This block sits inside the right end of an aircraft's centre wing, between the skins, and holds a boom that hangs below. Stations run aft from the leading edge; heights are from the chord plane.

- The wing's section is NACA 2414 on a 336 mm chord, with a trailing edge 2.2 mm thick; the skins are 0.9 mm.
- Main web's rear face at station 66.5, rear web's front face at 264. A 12 x 3 mm spar cap along each skin reaches back to 68; the caps' inner faces are at heights of about 22 and -13. The end rib closes the outboard side; inboard there is 100 mm free.
- Boom bolts: two M5 from below at stations 187 and 241, 17 mm inboard of the end rib, tilted 3°. The rear one pulls about 250 N.
- Tubes run spanwise at height 5.5: 32 mm at station 82.5 and 18 mm at 205.
- A 10 mm lock pin enters from outboard at station 114, height 5.5. A spring-loaded plate against the end rib catches it: 18 mm wide, 3 mm thick, from -4 to 17 high, moving 2.8 mm down. Its 8 mm button passes the top skin; its spring is 5 mm across and 10 mm long.
- Cables rise from the boom at station 152 through a 42 x 23 mm opening.

150 a year.

Everything at this wing end crosses in one small space, so I make one printed PA12 block that fits the curve of both skins. It is 27 mm wide, just enough to surround the bolts, and about 197 mm long.

The bolts' pull has to reach the 32 mm tube and the webs. Threaded inserts sit in 13 mm posts, tied together by a 5 mm wall in the bolts' plane. Around them the block is pocketed down to a 2.5 mm rim, which gives the skins a bonding edge.

The 32 mm seat is open toward the main web. The tube nearly touches the web there, and a closed bore would leave a feather edge.

The lock's plate runs in a 3.4 mm deep slot in the outboard face, so the end rib keeps it in. The pin's hole is 11 mm, since the pin shouldn't locate the wing. A window of 46 x 30 mm passes the cables along the wing, and a cut in the underside meets the boom's opening.

CAD program (CadQuery, mm):

```python
"""Rear hardpoint right, built as the left one and mirrored.

x runs forward from the leading edge, so a station is -x; z = 0 is the chord plane, y = 0 the aircraft's middle, and the right side lies toward -y.
WING places this frame in the aircraft's, in which the boom's bolts and opening are given.
"""

import math
import cadquery as cq

BOND, PLAY = 0.15, 0.2  # epoxy line; play of tabs, slots and sleeves
PLY = 3
INSERT_LENGTH = 8
POD_Z = 308  # height above the ground from which the wing and the boom are measured
SEAM_Y, SEAM = 570, 0.2
ROOT_CHORD = 336
WING_THICK, WING_CAMBER, INCIDENCE = 0.14, 0.02, 3  # NACA 2414
WING = cq.Location((130, 0, POD_Z + 90), (0, 1, 0), -INCIDENCE)
SKIN = 0.9
EDGE = 2.2
SPAR = 62
CAP_W = 12
CAP_T = 3
END_RIB_Y = SEAM_Y - SEAM - PLY / 2
MAIN_STATION, MAIN_SLEEVE = 82.55, 32  # the main sleeve, the 32 mm tube, lies along the main web's rear face
REAR_STATION, REAR_SLEEVE = 205, 18
JOINER_Z = 5.5
CABLE_WAY = 151
BOOM_BOLTS = {104: 25, 84: 25, -56: 16, -110: 16}  # x in the aircraft's frame: length; the last two lie in this block
HARDPOINT_Y, HARDPOINT_RIM = (540, END_RIB_Y - PLY / 2), 2.5
LOCK = 114
LOCK_D = 10
LOCK_TRAVEL = 2.8
LOCK_HOLE = LOCK_D + 1  # the joiners locate the panel, not the pin
LOCK_Y = HARDPOINT_Y[1] - 1.7
SLIDER_HALF = 9
SLIDER_Z = (-4, 17)
BUTTON_HALF = 4
LOCK_SPRING = dict(outer=5, fitted_length=10)
FLAP_CHORD = 58
WEB_AHEAD = 12.5
REAR_WEB = ROOT_CHORD - FLAP_CHORD - WEB_AHEAD
BOOM_Y, BOOM_Z = 550, POD_Z + 32
BOOM_H = 64
BOOM_CABLE_X = -21
PLUG_SLOT = (42, 23)
SIDES = (1, -1)


def block(xs, ys, zs):
    """A box between the given faces."""
    (x0, x1), (y0, y1), (z0, z1) = sorted(xs), sorted(ys), sorted(zs)
    return cq.Workplane("XY", origin=(x0, y0, z0)).box(x1 - x0, y1 - y0, z1 - z0, centered=False)


def rod(station, d, y0, y1):
    """A cylinder along y at the joiners' height."""
    return cq.Workplane("XZ", origin=(-station, y0, JOINER_Z)).circle(d / 2).extrude(y0 - y1)


def boom_rod(x, z, d, length):
    """A cylinder upright in the aircraft's frame, on the boom's middle."""
    upright = cq.Workplane("XY", origin=(x, BOOM_Y, z)).circle(d / 2).extrude(length)
    return cq.Workplane(obj=upright.val().moved(WING.inverse))


def about(middle, width):
    return middle - width / 2, middle + width / 2


def spot(frame, *point):
    """A point of a frame, in the frame above it."""
    return (frame * cq.Location(point)).toTuple()[0]


def naca(u):
    """Half thickness of a NACA four-digit section of thickness 1, closed at the trailing edge."""
    return 5 * (0.2969 * math.sqrt(u) - 0.126 * u - 0.3516 * u ** 2 + 0.2843 * u ** 3 - 0.1036 * u ** 4)


def foil_height(u, side):
    """The height of the section's upper (1) or lower (-1) face at a share of the chord."""
    camber = (0.8 * u - u * u) / 0.16 if u < 0.4 else (0.2 + 0.8 * u - u * u) / 0.36
    return ROOT_CHORD * WING_CAMBER * camber + side * (ROOT_CHORD * WING_THICK * naca(u) + u * EDGE / 2)


def foil_arcs(side, inset=0.0):
    """One face as a chain of tangent arcs from nose to tail, inset inside the outer surface."""
    knots = [(cq.Vector(-inset, 0, 0), cq.Vector(-0.06, 0, side).normalized())]
    for u in (0.02, 0.1, 0.3, 0.5, 0.72, 1):
        z = foil_height(u, side)
        way = cq.Vector(-ROOT_CHORD * 1e-6, 0, foil_height(u + 1e-6, side) - z).normalized()
        inward = cq.Vector(-way.z * (u < 1), 0, way.x) * (side * inset)
        knots.append((cq.Vector(-u * ROOT_CHORD, 0, z) + inward, way))
    arcs = []
    for (a, s), (b, t) in zip(knots, knots[1:]):
        v, bend = b - a, 2 * (1 - s.dot(t))
        reach = (math.sqrt(v.dot(s + t) ** 2 + bend * v.dot(v)) - v.dot(s + t)) / bend
        joint = (a + s * reach + b - t * reach) * 0.5
        arcs.append(cq.Edge.makeTangentArc(a, s, joint))
        arcs.append(cq.Edge.makeTangentArc(joint, arcs[-1].tangentAt(1), b))
    return arcs


def foil_z(station, side, inset=0.0):
    arc = next(a for a in foil_arcs(side, inset) if a.endPoint().x <= -station)
    centre = arc.arcCenter()
    rise = math.sqrt(arc.radius() ** 2 - (station + centre.x) ** 2)
    return centre.z + math.copysign(rise, arc.positionAt(0.5).z - centre.z)


def straight_body(y0, y1, inset=0.0):
    top, low = (foil_arcs(side, inset) for side in SIDES)
    tail = cq.Edge.makeLine(top[-1].endPoint(), low[-1].endPoint())
    outline = cq.Wire.assembleEdges([*top, tail, *low])
    body = cq.Solid.extrudeLinear(outline, [], cq.Vector(0, y1 - y0, 0))
    return cq.Workplane(obj=body.moved(cq.Location((0, y0, 0))))


def wing_station(x):
    """The station of the wing's underside above x."""
    return -spot(WING.inverse, x, 0, POD_Z + 69)[0]


def under_wing(x, inset=0.0):
    """The height of the wing's underside at x."""
    station = wing_station(x)
    return spot(WING, -station, 0, foil_z(station, -1, inset))[2]


def cap_z(side):
    """The inner face of a spar cap."""
    return side * (min(side * foil_z(station, side, SKIN + PLAY) for station in about(SPAR, CAP_W)) - CAP_T)


def boom_insert_z(x):
    return round(under_wing(x, SKIN + BOND) + 0.8, 1)


def hardpoint_pockets(bays, ys):
    """Pockets between two stations, inside a rim along both skins; a post is left round each of the boom's bolts."""
    pockets = cq.Workplane("XY")
    for stations in bays:
        pockets = pockets.union(block([-station for station in stations], ys, (-50, 50)))
    pockets = pockets.intersect(straight_body(500, 600, SKIN + HARDPOINT_RIM))
    for x in BOOM_BOLTS:
        pockets = pockets.cut(boom_rod(x, BOOM_Z, 13, 100))
    return pockets


def make_rear_hardpoint_left():
    """Takes the boom's rear bolts into the torque tube, carries the rear sleeve, and houses the panel lock."""
    inner, outer = HARDPOINT_Y
    part = block((-SPAR - 1.5 * PLY - BOND, PLY / 2 - REAR_WEB), (inner, outer), (-50, 50))
    part = part.intersect(straight_body(500, 600, SKIN + 0.05))

    bays = [(CABLE_WAY + 26, REAR_STATION - 11.5), (REAR_STATION + 11.5, REAR_WEB - 4)]
    part = part.cut(hardpoint_pockets(bays, (BOOM_Y + 2.5, outer)))
    part = part.cut(hardpoint_pockets(bays, (inner, BOOM_Y - 2.5)))
    part = part.cut(hardpoint_pockets([about(LOCK, 24)], (inner, outer - 9)))

    # Lets a piece of the centre wing reach the spar's web between its caps.
    for side in SIDES:
        part = part.cut(block(about(-SPAR, CAP_W + 2 * PLAY), (0, SEAM_Y), (cap_z(side) - side * PLAY, side * 50)))

    # Open toward the spar, so that no feather edge is left.
    part = part.cut(rod(MAIN_STATION, MAIN_SLEEVE + PLAY, 0, SEAM_Y))
    part = part.cut(block((-SPAR - 1.5 * PLY + PLAY, -MAIN_STATION), (0, SEAM_Y), about(JOINER_Z, 18)))

    part = part.cut(rod(REAR_STATION, REAR_SLEEVE + PLAY, 0, SEAM_Y))
    part = part.cut(block(about(-CABLE_WAY, 46), (0, SEAM_Y), about(JOINER_Z + 1, 30)).edges("|Y").fillet(8))
    part = part.cut(block(about(-wing_station(BOOM_CABLE_X), PLUG_SLOT[0] - 3), (inner, BOOM_Y + PLUG_SLOT[1] / 2 - 1), (0, -30)))

    for x, length in BOOM_BOLTS.items():
        part = part.cut(boom_rod(x, boom_insert_z(x) + INSERT_LENGTH, 6, -14))
        part = part.cut(boom_rod(x, BOOM_Z + BOOM_H / 2, 5.4, length))

    slot = (2 * LOCK_Y - outer, outer)
    part = part.cut(block(about(-LOCK, 2 * SLIDER_HALF + 0.5), slot, (SLIDER_Z[0] - LOCK_TRAVEL, SLIDER_Z[1])))
    part = part.cut(block(about(-LOCK, 2 * BUTTON_HALF + 0.5), slot, (0, 50)))
    part = part.cut(block(about(-LOCK, LOCK_SPRING["outer"] + 0.6), (outer - LOCK_SPRING["outer"] - 0.6, outer), (SLIDER_Z[0], SLIDER_Z[0] - LOCK_SPRING["fitted_length"])))
    return part.cut(rod(LOCK, LOCK_HOLE, inner, outer))


result = make_rear_hardpoint_left().mirror("XZ")
```
